An emergency stop button has to sit firmly on the round pole of a walking-assistant robot, where a patient or therapist presses it with 15 N or slaps it in a hurry. The pole is 35 mm across and has a 17 mm hole for the button's body, with an M4 threaded insert 20 mm below it whose head is 7 mm across and 0.5 mm proud; the button has an M16 thread 9 mm long, a 20 mm collar that seats 23 mm from the pole's axis, and a nut 19 mm over its flats and 3 mm thick. A fabric strap 16 mm wide goes round the pole and the holder just below the button, and 20 holders a year are enough.

A flat-faced button on a round pole needs a saddle. This one is hollowed to the pole's 35 mm, so a press goes straight into the tube and not into the screw. Its shape has curves on both sides and a pocket inside, which printing in PA12 gives without a tool.

The round part is 26 mm across and ends flat, 23 mm from the pole's axis. Behind its front wall of 2.2 mm a six-sided pocket holds the nut. The button can then be screwed in from the front, though nobody can reach the nut once the holder is on the pole.

A lug 18 mm wide runs down over the threaded insert, with a small relief for the insert's head. One M4 screw, sunk into the lug, holds the holder. The lug's rounded nose carries the strap, which covers the screw and gives a second hold.

The part in build123d (millimetres):

```python
"""Button holder. A saddle on the pole, whose axis is Y; the button looks along Z."""

from build123d import *

CLEAR = {3: 3.4, 4: 4.5, 5: 5.5, 6: 6.6, 8: 9}
POLE_D = 35
BUTTON_R = 23
BUTTON_THREAD = 16
HOLDER_D = 26
BAND_W = 16
LUG_R = 9
LUG_NOSE = 20.5
LUG_L = HOLDER_D / 2 + BAND_W + 0.5
LUG_SCREW = 20
LUG_SEAT = 23.5
RIVET_NUT_D = 6
BUTTON_NUT_FLATS, BUTTON_NUT_T, BUTTON_NUT_Z = 19, 3, 17.8
UP = (Align.CENTER, Align.CENTER, Align.MIN)

with BuildPart() as holder:
    Cylinder(HOLDER_D / 2, BUTTON_R, align=UP)
    with BuildSketch(Plane.XZ):
        SlotCenterPoint((0, LUG_NOSE / 2), (0, LUG_NOSE), 2 * LUG_R)
    extrude(amount=LUG_L)
    with Locations((0, 0, BUTTON_R)):
        Box(HOLDER_D, HOLDER_D, LUG_R, align=UP, mode=Mode.SUBTRACT)
    with Locations((0, -LUG_SCREW, LUG_NOSE + LUG_R)):
        CounterBoreHole(CLEAR[4] / 2, 4.2, LUG_NOSE + LUG_R - LUG_SEAT)
    with Locations((0, -LUG_SCREW)):
        Cylinder(RIVET_NUT_D / 2 + 1, POLE_D / 2 + 0.8, align=UP, mode=Mode.SUBTRACT)
    Cylinder(POLE_D / 2, 4 * POLE_D, rotation=(90, 0, 0), mode=Mode.SUBTRACT)
    Hole(BUTTON_THREAD / 2 + 0.2)  # 16 mm control station hole
    with BuildSketch():
        RegularPolygon(BUTTON_NUT_FLATS / 2 + 0.2, 6, major_radius=False)
    extrude(amount=BUTTON_NUT_Z + BUTTON_NUT_T, mode=Mode.SUBTRACT)

result = holder.part
```
